This frame carries the four motors and guard rings of a 45 g toy quadcopter. Datum: floor under the centre, x forward, z up; mm.
- Rotor axes ±34, ±34. Motors 7 across, front face z 17.9, nose 2.5; two 0.6 leads each run to the centre, unseen from above.
- Upper frame meets it at z 18.5: rings R27.5, bore R22.5. At R25 round each rotor, a 2.6 boss (outer corner, foot z 17.4, 1.2 screw) and two 1.3 pegs, ±120° from the centre's direction.
- Motor caps: rim z 6.5; three 3-wide hooks at ±60°, 180° likewise, R5.7, catching at z 10.1.
- Canopy bosses 3.2, 26.5 out on x and y, feet z 16.7, front one keyed; 1.4 screws from below.
- Belly cover under z 15.8; 1.4 pegs at (26.5, 5.5), (-26.5, 5.5), (5.5, -26.5).
- Flight board on the belly cover, top z 15.6: a star that keeps 27.2 from the rotor axes and ends 21.4 out on x and y. Its switch and plugs stand up through this frame's floor; the cover's lips, 23.4 out, enter the same opening.
- Sleeved emitters 3.3 across, flange 4.1, on x and y at z 18.5, from 33.5 out.
- Survives 1 m falls (0.44 J). 100,000 a year.

Falls matter more than thrust, so I mould it in polypropylene, which is tough and light. The rings are half-shells with 0.9 mm walls, open at the seam. Splitting the emitter seats there too avoids side cores.

Each motor cup hangs in the middle of its ring on one 2.8 mm arm and two 1 mm spokes. Together they cover (2.8 + 1 + 1) x 18 = 86 mm², about 5 % of the bore. The arm is wide because a 1.3 mm groove under it hides the leads. Four pairs of ribs, 1 mm apart, pinch the leads' 1.2 mm.

The cup's bore tapers from 7.3 to 7.06 mm so that it leaves the mould. Three straight ribs, 6.8 mm across, do the gripping, and the roof sets the motor's height. Windows over the spokes let heat out. Three loops outside the cup take the cap's hooks.

Ribbed collars grip the canopy's bosses until the screws are in, and the front one is slotted for the key.

The model, in build123d:

```python
"""Lower frame."""

import functools
import math
from build123d import *

ROTOR = 34  # x and y of each rotor axis
HEIGHT = 26
WALL = 0.9  # of the polypropylene mouldings
DRAFT, CORE_DRAFT = 1, 0.6
QUARTERS = (0, 90, 180, 270)  # turns about z: front left, rear left, rear right, front right
UP = (Align.CENTER, Align.CENTER, Align.MIN)
DOWN = (Align.CENTER, Align.CENTER, Align.MAX)
RING_R = 27.5
BORE_R = 22.5
RING_TOP = 21.4
SEAM = 18.5
RING_BOTTOM = 15.8
FLOOR_TOP = RING_BOTTOM + WALL
WEB = 36.4  # edge of the deck between two rings
WEB_FILLET = 4.5
CROWN_R = 2.6
KEEL_R = 2.2  # lower outer edge of the rings
LIP_R = 1  # edges of the bores
BORE_DRAFT = 3
BORE_WAIST = RING_BOTTOM + LIP_R  # the bore is narrowest here
CHANNEL_R = RING_R - WALL - (RING_R - BORE_R - 2 * WALL) / 2
OPENING_R, OPENING_TIP = 26.6, 23.5  # star-shaped opening over the board
PEG_D = 1.3
SPIGOT_D = 2.6  # screw boss in each ring
PLAY = 0.2  # on the diameter of pegs and spigots: twice the moulding tolerance
GRIP = 0.1  # on the diameter, between the crush ribs that hold the shells together until they are screwed
SPOKE_ANGLES = (120, 240)
SPOKE_W, SPOKE_H = 1, 2.2
SPOKE_SLOPE = 0.5
SPOKE_ROWS = [(4.2, 1.8), (4.8, 1.25), (5.6, SPOKE_W), (20.9, SPOKE_W), (21.8, 1.2), (22.4, 1.7), (23, 2.1)]  # radius, width: it blends into cup and ring
ARM_W = 2.8
ARM_TOP = (10, 17.4)  # at the cup, at the ring
ARM_BOTTOM = 15  # at the ring
ARM_END = 24.8
GROOVE_W, GROOVE_TOP, GROOVE_SLOPE = 1.3, 8.8, 0.42  # way for the motor leads; its roof at the cup
CLIPS, CLIP_GAP, CLIP_D, CLIP_H = (7, 11, 15, 19), 1, 0.8, 1.3  # pairs of ribs that pinch the two leads, 1.2 wide, in it
CUP_BOTTOM, CUP_TOP = 6.5, 18.9
CUP_R = 4.5
CUP_BORE = (7.3, 7.06)  # at the mouth, at the roof
CUP_SEAT = 6.8  # between three straight crush ribs, which grip the 7 mm can
CUP_HOLE = 2.8
WINDOW_W, WINDOW_R, WINDOW_Z = 3, 3, 15.6
FLAT_R = 4.1
LOOP_ANGLES = (60, 180, 300)
LOOP_W, LOOP_SLOT_W = 4.9, 3.3
LOOP_R, LOOP_SLOT_R = 6.55, 5.75
LOOP_BOTTOM, LOOP_TOP = 8.7, 9.9
POD_ROOT, POD_MOUTH = 34, 39.3
POD_W = (7.9, 7)  # at the root, at the mouth
POD_TOP_W = (5.4, 4.6)
POD_HALF_H = 2.4
EMITTER_X = 33.5  # back of the emitter's flange
LAMP_D = 3
FLANGE_D = 3.8
FLANGE_T = 1
SLEEVE_T = 0.15
EMITTER_SEAT, FLANGE_SEAT = (d + 2 * SLEEVE_T + 0.1 for d in (LAMP_D, FLANGE_D))
MOTOR_FACE = CUP_TOP - 1
CLEAR_D = 1.6
BOSS_D = 3.2
RING_CLEAR_D = 1.4
RING_SINK_D = 2.6
RING_SCREW_SEAT, SPIGOT_FOOT = 16.6, 17.4
BODY_SCREW = 26.5  # from the centre, in each point of the star
COLLAR_TOP = 19.4  # of the collars round the canopy's bosses: above the emitters' leads, which pass outside
BELLY_PEGS = [(26.5, 5.5), (-26.5, 5.5), (5.5, -26.5)]  # unequal, so the belly cover goes on one way only
BELLY_PEG_D, BELLY_PEG_TOP = 1.4, 17.9
PAN_CORNER = 3


def tan(degrees):
    return math.tan(math.radians(degrees))


def rounded_rectangle(x0, x1, y0, y1, r):
    with BuildSketch() as outline:
        with Locations(((x0 + x1) / 2, (y0 + y1) / 2)):
            RectangleRounded(x1 - x0, y1 - y0, r)
    return outline.sketch


def drafted(sketch, z0, z1, taper):
    """A sketch raised or sunk from z0 to z1, narrowing by taper."""
    with BuildPart() as solid:
        extrude(Pos(0, 0, z0) * sketch, z1 - z0)
        draft(solid.faces().filter_by(lambda f: f.bounding_box().size.Z > 0.1), Plane((0, 0, z0), z_dir=(0, 0, z1 - z0)), taper)
    return solid.part


def sector(profile, width, taper=0):
    """A profile (r, z) turned about z and cut to a width at its foot, on +x; it narrows upward by taper."""
    foot, top = min(z for _, z in profile), max(z for _, z in profile) + 1
    narrowed = width / 2 - (top - foot) * tan(taper)
    with BuildPart() as piece:
        with BuildSketch(Plane.XZ):
            Polygon(*profile, align=None)
        revolve(axis=Axis.Z)
        with BuildSketch(Plane.YZ):
            Polygon((-width / 2, foot), (width / 2, foot), (narrowed, top), (-narrowed, top), align=None)
        extrude(amount=2 * LOOP_R, mode=Mode.INTERSECT)
    return piece.part


def pin(d, root, tip, taper=0):
    """An upright pin, spigot or boss, d across at its chamfered tip."""
    way = math.copysign(1, tip - root)
    with BuildPart() as peg:
        with BuildSketch(Plane.XZ):
            Polygon((0, root), (d / 2 + abs(tip - root) * tan(taper), root), (d / 2, tip - way * 0.3), (d / 2 - 0.3, tip), (0, tip), align=None)
        revolve(axis=Axis.Z)
    return peg.part


def socket_hole(d, mouth, floor, lead_in=0.3, floor_d=None):
    """An upright hole with a lead-in at its mouth."""
    way = math.copysign(1, floor - mouth)
    with BuildPart() as hole:
        with BuildSketch(Plane.XZ):
            Polygon((0, mouth), (d / 2 + lead_in, mouth), (d / 2, mouth + way * lead_in), ((floor_d or d) / 2, floor), (0, floor), align=None)
        revolve(axis=Axis.Z)
    return hole.part


def crush_ribs(d, mouth, floor):
    """Three ribs in an upright hole, which grip a pin of diameter d; they taper toward the mouth."""
    r, way = 0.3, math.copysign(1, floor - mouth)
    with BuildPart() as one:
        with BuildSketch(Plane.XZ):
            Polygon((0, mouth), (r / 3, mouth), (r, mouth + way * 0.3), (r, floor), (0, floor), align=None)
        revolve(axis=Axis.Z)
    with BuildPart() as ribs:
        with PolarLocations((d - GRIP) / 2 + r, 3, 60):
            add(one.part)
    return ribs.part


def rotor_place(quarter, z=0):
    """On a rotor's axis, with +x along the wide arm toward the centre."""
    return Rot(0, 0, quarter) * Location((ROTOR, ROTOR, z), (0, 0, 225))


def spoke_z(r):
    """Height of a thin spoke's middle at radius r from its rotor."""
    return BORE_WAIST - SPOKE_SLOPE * (BORE_R - r)


def rotor_grid():
    return GridLocations(2 * ROTOR, 2 * ROTOR, 2, 2)


def star(flank_r, tip, corner):
    """The four-pointed outline between the rings."""
    with BuildSketch() as outline:
        Rectangle(2 * tip, 2 * tip)
        with rotor_grid():
            Circle(flank_r, mode=Mode.SUBTRACT)
        fillet(outline.vertices(), corner)
    return outline.sketch


def frame_outline(inset):
    with BuildSketch() as outline:
        Rectangle(2 * (WEB - inset), 2 * (WEB - inset))
        with rotor_grid():
            Circle(RING_R - inset)
        fillet([v for v in outline.vertices() if min(abs(v.X), abs(v.Y)) < ROTOR / 2], WEB_FILLET + inset)
    return outline.sketch


def bore(inset, upper):
    """The opening of one ring in the upper or the lower frame, widened by inset."""
    r, edge = BORE_R + inset, max(LIP_R - inset, 0.3)
    face = RING_TOP - inset if upper else RING_BOTTOM + inset
    beyond = 1 if upper else -1
    r_face = r + abs(face - SEAM) * tan(BORE_DRAFT) * (1 if upper or inset else -1)
    with BuildPart() as opening:
        with BuildSketch(Plane.XZ) as section:
            Polygon((0, SEAM - beyond), (r, SEAM - beyond), (r, SEAM), (r_face, face), (r + 2, face), (r + 2, face + beyond), (0, face + beyond), align=None)
            fillet(section.vertices().sort_by_distance((r_face, face, 0))[0], edge)
        revolve(axis=Axis.Z)
    return opening.part


@functools.cache
def frame_half(upper, inset=0):
    """The filled outer shape of the upper or lower frame; with inset, the room inside it."""
    face = RING_TOP - inset if upper else RING_BOTTOM + inset
    with BuildPart() as half:
        extrude(Pos(0, 0, SEAM) * frame_outline(inset), face - SEAM)
        fillet(half.edges().group_by(Axis.Z)[-1 if upper else 0], (CROWN_R if upper else KEEL_R) - inset)
        with rotor_grid():
            add(bore(inset, upper), mode=Mode.SUBTRACT)
    return half.part


@functools.cache
def pod_half(upper):
    """Half of a sensor pod on +x."""
    side = 1 if upper else -1
    with BuildPart() as pod:
        for z, (root, mouth), back in ((SEAM, POD_W, 0), (SEAM + side * POD_HALF_H, POD_TOP_W, 0.1)):
            with BuildSketch(Plane.XY.offset(z)) as plan:
                Polygon((POD_ROOT, -root / 2), (POD_MOUTH - back, -mouth / 2), (POD_MOUTH - back, mouth / 2), (POD_ROOT, root / 2), align=None)
                fillet(plan.vertices().group_by(Axis.X)[-1], 0.9)
        loft(ruled=True)
        fillet(pod.edges().group_by(Axis.Z)[-1 if upper else 0].filter_by(lambda e: e.center().X > POD_ROOT + 1), 0.4)
    return pod.part


@functools.cache
def emitter_seat():
    """The room of an emitter on +x: light tube, groove for the flange, slot for the legs."""
    with BuildPart() as seat:
        with BuildSketch(Plane.XY.offset(SEAM)):
            back, front = EMITTER_X - SLEEVE_T - 0.1, EMITTER_X + FLANGE_T + SLEEVE_T + 0.1
            Polygon((back, 0), (back, FLANGE_SEAT / 2), (front, FLANGE_SEAT / 2), (front, EMITTER_SEAT / 2),
                    (POD_MOUTH - 0.4, EMITTER_SEAT / 2), (POD_MOUTH + 0.1, EMITTER_SEAT / 2 + 0.2), (POD_MOUTH + 0.1, 0), align=None)
        revolve(axis=Axis((0, 0, SEAM), (1, 0, 0)))
        with Locations((EMITTER_X - 0.6, 0, SEAM)):
            Box(1.4, 3.3, 0.7)
    return seat.part


def round_ring(*angles):
    """Places in the middle of each ring's channel, at angles from the wide arm."""
    return [rotor_place(q) * Rot(0, 0, a) * Pos(CHANNEL_R, 0, 0) for q in QUARTERS for a in angles]


def channel_blocks(upper, screw_long, peg_long):
    """Blocks in the channels, which carry the screw bosses, the pegs and the emitters."""
    with BuildPart() as blocks:
        for angles, long in (((180,), screw_long), (SPOKE_ANGLES, peg_long)):
            with Locations(*round_ring(*angles)), Locations((0, 0, SEAM)):
                Box(RING_R - BORE_R, long, 3, align=UP if upper else DOWN)
        with PolarLocations(EMITTER_X + 1.2, 4), Locations((0, 0, SEAM)):
            Box(4.4, FLANGE_SEAT + 2 * WALL, 3, align=UP if upper else DOWN)
    return blocks.part


def groove_z(r):
    """Height of the roof of the leads' groove at radius r from its rotor."""
    return GROOVE_TOP + GROOVE_SLOPE * (r - CUP_R)


@functools.cache
def lead_groove():
    """The groove under a wide arm. It climbs through the ring's floor, where it is open toward the board, so the leads never cross the belly cover's rim."""
    inside, end = BORE_R + WALL + 0.1, OPENING_R + 0.1
    with BuildPart() as groove:
        with BuildSketch(Plane.XZ):
            Polygon((3, CUP_BOTTOM - 1), (end, CUP_BOTTOM - 1), (end, groove_z(inside)), (inside, groove_z(inside)), (CUP_R, GROOVE_TOP), (3, GROOVE_TOP), align=None)
        extrude(amount=GROOVE_W / 2, both=True)
    return groove.part


def lead_clips():
    """Upright round ribs on both walls of the groove, with a lead-in at their lower ends."""
    with BuildPart() as clips:
        for r in CLIPS:
            with Locations((r, 0)), GridLocations(0, CLIP_GAP + CLIP_D, 1, 2):
                add(pin(CLIP_D, groove_z(r) + 0.2, groove_z(r) - CLIP_H))
    return clips.part


@functools.cache
def cup_windows():
    with BuildPart() as windows:
        with PolarLocations(0, 3):
            add(drafted(rounded_rectangle(WINDOW_R, CUP_R + 1, -WINDOW_W / 2, WINDOW_W / 2, 0.3), CUP_TOP, WINDOW_Z, DRAFT))
    return windows.part


@functools.cache
def motor_cup():
    """A motor cup with its loops, wide arm and thin spokes, about the rotor's axis."""
    along = Vector(1, 0, SPOKE_SLOPE)
    with BuildPart() as arm:
        with BuildSketch(Plane.XZ):
            Polygon((3.6, CUP_BOTTOM), (CUP_R, CUP_BOTTOM), (BORE_R, ARM_BOTTOM), (ARM_END, ARM_BOTTOM), (ARM_END, RING_BOTTOM + 0.4), (BORE_R + 0.5, RING_BOTTOM + 0.4),
                    (BORE_R + 0.5, ARM_TOP[1]), (3.6, ARM_TOP[0] - 0.3), align=None)
        extrude(amount=ARM_W / 2, both=True)
        fillet(arm.edges().filter_by(lambda e: e.length > 15).group_by(Axis.Z)[-1], 0.8)
        # draft both ways from the parting, which follows the spokes
        with BuildSketch(Plane.YZ.shift_origin((0, 0, spoke_z(0)))):
            Trapezoid(ARM_W, 4, 90 - DRAFT, align=(Align.CENTER, Align.MIN))
            mirror(about=Plane.XZ)
        extrude(amount=RING_R * along.length, dir=along.normalized(), mode=Mode.INTERSECT)
    with BuildPart() as spoke:
        for r, wide in SPOKE_ROWS:
            with BuildSketch(Plane.YZ.offset(r)):
                with Locations((0, spoke_z(r))):
                    SlotOverall(SPOKE_H, wide, rotation=90)
        loft(ruled=True)
    with BuildPart() as loop:
        add(sector([(4, LOOP_BOTTOM), (LOOP_R, LOOP_BOTTOM), (LOOP_R - 0.02, LOOP_TOP - 0.25), (LOOP_R - 0.25, LOOP_TOP), (4, LOOP_TOP)], LOOP_W, DRAFT))
        add(sector([(3.8, LOOP_BOTTOM), (LOOP_SLOT_R + 0.2, LOOP_BOTTOM), (LOOP_SLOT_R, LOOP_BOTTOM + 0.3), (LOOP_SLOT_R + 0.02, LOOP_TOP), (3.8, LOOP_TOP)], LOOP_SLOT_W, -DRAFT), mode=Mode.SUBTRACT)
    with BuildPart() as crush_rib:
        root = CUP_BORE[0] / 2 + 0.05
        for z, crest, half in ((CUP_BOTTOM + 0.3, root - 0.05, 0.05), (CUP_BOTTOM + 1.1, CUP_SEAT / 2, 0.1), (MOTOR_FACE, CUP_SEAT / 2, 0.3)):
            with BuildSketch(Plane.XY.offset(z)):
                Polygon((crest, half), (crest, -half), (root, -half - 0.25), (root, half + 0.25), align=None)
        loft(ruled=True)
    with BuildPart() as cup:
        with BuildSketch(Plane.XZ) as section:
            top_r = CUP_R - (CUP_TOP - LOOP_BOTTOM) * tan(CORE_DRAFT)
            Polygon((0, CUP_BOTTOM), (CUP_R - (LOOP_BOTTOM - CUP_BOTTOM) * tan(DRAFT), CUP_BOTTOM), (CUP_R, LOOP_BOTTOM), (top_r, CUP_TOP), (0, CUP_TOP), align=None)
            fillet(section.vertices().sort_by_distance((top_r, CUP_TOP, 0))[0], 0.4)
        revolve(axis=Axis.Z)
        add(arm.part)
        with Locations(*[Rot(0, 0, a) for a in SPOKE_ANGLES]):
            add(spoke.part)
        with Locations(*[Rot(0, 0, a) for a in LOOP_ANGLES]):
            add(loop.part)
        # a flat and a cooling window over each spoke
        with PolarLocations(0, 3):
            add(drafted(rounded_rectangle(FLAT_R, CUP_R + 1, -3, 3, 0.3), CUP_TOP, WINDOW_Z, DRAFT), mode=Mode.SUBTRACT)
        add(cup_windows(), mode=Mode.SUBTRACT)
        # the motor's seat
        add(socket_hole(CUP_BORE[0], CUP_BOTTOM, MOTOR_FACE, 0.2, CUP_BORE[1]), mode=Mode.SUBTRACT)
        Cylinder(CUP_HOLE / 2, HEIGHT, align=UP, mode=Mode.SUBTRACT)
        with Locations(*[Rot(0, 0, a) for a in LOOP_ANGLES]):
            add(crush_rib.part)
    return cup.part


def body_screws():
    return [Rot(0, 0, q) * Pos(BODY_SCREW, 0, 0) for q in QUARTERS]


with BuildPart() as room:
    add(frame_half(False, WALL))
    add(channel_blocks(False, SPIGOT_D + 2 * WALL, PEG_D + 2 * WALL), mode=Mode.SUBTRACT)
with BuildPart() as frame:
    add(frame_half(False))
    with PolarLocations(0, 4):
        add(pod_half(False))
    add(room.part, mode=Mode.SUBTRACT)
    extrude(Pos(0, 0, RING_BOTTOM) * star(OPENING_R, OPENING_TIP, PAN_CORNER), WALL, mode=Mode.SUBTRACT)
    with Locations(*[rotor_place(q) for q in QUARTERS]):
        add(motor_cup())
        # the way of the motor's leads
        add(lead_groove(), mode=Mode.SUBTRACT)
        add(lead_clips())
    with PolarLocations(0, 4):
        add(emitter_seat(), mode=Mode.SUBTRACT)
    # sunk seats of the ring screws, sockets of the upper frame's bosses and pegs
    with Locations(*round_ring(180)):
        add(socket_hole(SPIGOT_D + PLAY, SEAM, SPIGOT_FOOT, 0.2), mode=Mode.SUBTRACT)
        Cylinder(RING_SINK_D / 2, RING_SCREW_SEAT, align=UP, mode=Mode.SUBTRACT)
        Cylinder(RING_CLEAR_D / 2, HEIGHT, align=UP, mode=Mode.SUBTRACT)
    with Locations(*round_ring(*SPOKE_ANGLES)):
        add(socket_hole(PEG_D + PLAY, SEAM, FLOOR_TOP), mode=Mode.SUBTRACT)
    # collars that grip the canopy's bosses and keep the emitters' leads from under them, and the sockets of the belly cover's pegs
    with Locations(*body_screws()):
        add(pin(BOSS_D + 2 * WALL, FLOOR_TOP, COLLAR_TOP, CORE_DRAFT))
        add(socket_hole(BOSS_D + PLAY, COLLAR_TOP, FLOOR_TOP, 0.25), mode=Mode.SUBTRACT)
        add(crush_ribs(BOSS_D, FLOOR_TOP + 1.6, FLOOR_TOP))
        Cylinder(CLEAR_D / 2, HEIGHT, align=UP, mode=Mode.SUBTRACT)
    with Locations((BODY_SCREW + BOSS_D / 2, 0, FLOOR_TOP)):
        Box(2.4, WALL + 0.3, COLLAR_TOP - FLOOR_TOP, align=UP, mode=Mode.SUBTRACT)
    with Locations(*BELLY_PEGS):
        add(pin(BELLY_PEG_D + 2 * WALL, FLOOR_TOP, BELLY_PEG_TOP, DRAFT))
        add(socket_hole(BELLY_PEG_D + PLAY, RING_BOTTOM, BELLY_PEG_TOP, 0.15), mode=Mode.SUBTRACT)
        add(crush_ribs(BELLY_PEG_D, RING_BOTTOM, BELLY_PEG_TOP))

result = frame.part
```
